- Lift-out coin tray at the front of a cash drawer, for 20 N of coins in five compartments. Fingers must be able to sweep coins out.
- Datum: centreline x = 0, drawer's front face y = 0, tray's top z = 0, downwards negative.
- The drawer is 290 mm wide inside and its front wall's inner face is at y = 11.3. Its side walls offer a seat at z = -2.5, 294 mm across, as far back as y = 85.
- Two M4 studs with their nuts stand out of the front wall at x = ±137 and z = -33, as far back as y = 20.8.
- A note tray begins at y = 81.8 and reaches z = -15.5; the coin tray may overhang it above that.
- Cheques slide underneath at z = -38.5 and need 3 mm above them.
- Four loose dividers, 2 mm thick with ends 3.4 mm thick, must stand in steps of about 5 mm.
- 30,000 a year, indoors.

I mould the tray in ABS as one trough with a rim. The rim is 295 x 71.3 mm and 2.5 mm thick, lies on the drawer's side walls and gives the fingers a hold. The trough is 34.5 mm deep, which leaves 4 mm over the cheques.

The front lower corner has a 20 mm outside radius, so a coin slides up it under one finger. The same radius takes the tray past the studs with 2.6 mm to spare. The rear corner has only 4 mm, to keep volume.

For the dividers there are 41 grooves at 5.5 mm pitch, 1.2 mm deep and 4.2 mm wide at the top. Grooves in a plain 1.6 mm wall would leave it 0.4 mm thick, so the outside is stepped out by 1.2 mm behind them and the wall stays 1.6 mm. One rib at each end, out to x = ±144.9, centres the tray in the drawer. With 1 degree of draft on the trough's walls and 0.6 on the sides of the grooves, the step and the ribs, two mould plates make it without slides.

The model, in FreeCAD:

```python
"""Coin tray."""

import math

import FreeCAD as App
import Part
from FreeCAD import Vector

WIDTH = 330
DRAFT = 0.6
SEAT_Z = 80.5
TRAY_X, TRAY_Y, TRAY_Z, TRAY_DEPTH, TRAY_WALL, SCOOP = 144.9, (14.2, 81.1), 83, 34.5, 1.6, 20
TRAY_RIM = (147.5, 11.7, 83)
GROOVES, GROOVE_PITCH, GROOVE_W, GROOVE_DEPTH = 41, 5.5, 4.2, 1.2


def block(x, y, depth, draft=DRAFT):
    """A moulded block over the spans x and y that narrows from z = 0 down to the depth."""
    d = depth * math.tan(math.radians(draft))
    # a wedge narrows along +y, so it is turned to point down
    wedge = Part.makeWedge(
        x[0], 0, y[0], y[0] + d, x[0] + d,
        x[1], depth, y[1], y[1] - d, x[1] - d,
    )
    return wedge.rotated(Vector(0, 0, 0), Vector(1, 0, 0), -90)


def about(middle, width):
    return middle - width / 2, middle + width / 2


def trough(inset):
    """The coin tray's outside, or a face so far inside it, with the scoop at the front."""
    depth = TRAY_DEPTH - inset
    solid = block((inset - TRAY_X, TRAY_X - inset), (TRAY_Y[0] + inset, TRAY_Y[1] - inset), depth, 1)
    for pick, radius in ((min, SCOOP - inset), (max, 4 - inset)):
        bottom = [e for e in solid.Edges if e.BoundBox.ZMax < 0.01 - depth]
        solid = solid.makeFillet(radius, [pick(bottom, key=lambda e: e.CenterOfMass.y)])
    return solid


grooves = Part.makeCompound([
    block(about((i - (GROOVES - 1) / 2) * GROOVE_PITCH, GROOVE_W), TRAY_Y, TRAY_DEPTH)
    for i in range(GROOVES)
]).common(trough(TRAY_WALL))

# keeps the wall even behind the grooves; a rib at each end centres the tray
backing = (
    block(about(0, GROOVES * GROOVE_PITCH + TRAY_WALL), (0, TRAY_RIM[2]), TRAY_DEPTH)
    .fuse(block(about(0, WIDTH), about(sum(TRAY_Y) / 2, TRAY_WALL), TRAY_DEPTH))
    .common(trough(0))
)

rim = Part.makeBox(
    2 * TRAY_RIM[0], TRAY_RIM[2] - TRAY_RIM[1], TRAY_Z - SEAT_Z,
    Vector(-TRAY_RIM[0], TRAY_RIM[1], SEAT_Z - TRAY_Z),
)
rim = rim.makeFillet(1.5, [e for e in rim.Edges if e.BoundBox.ZLength > 1])

tray = (
    rim.fuse(trough(GROOVE_DEPTH))
    .fuse(backing)
    .removeSplitter()
    .cut(trough(TRAY_WALL + GROOVE_DEPTH))
    .cut(grooves)
    .removeSplitter()
)

result = tray
Part.show(result)
```
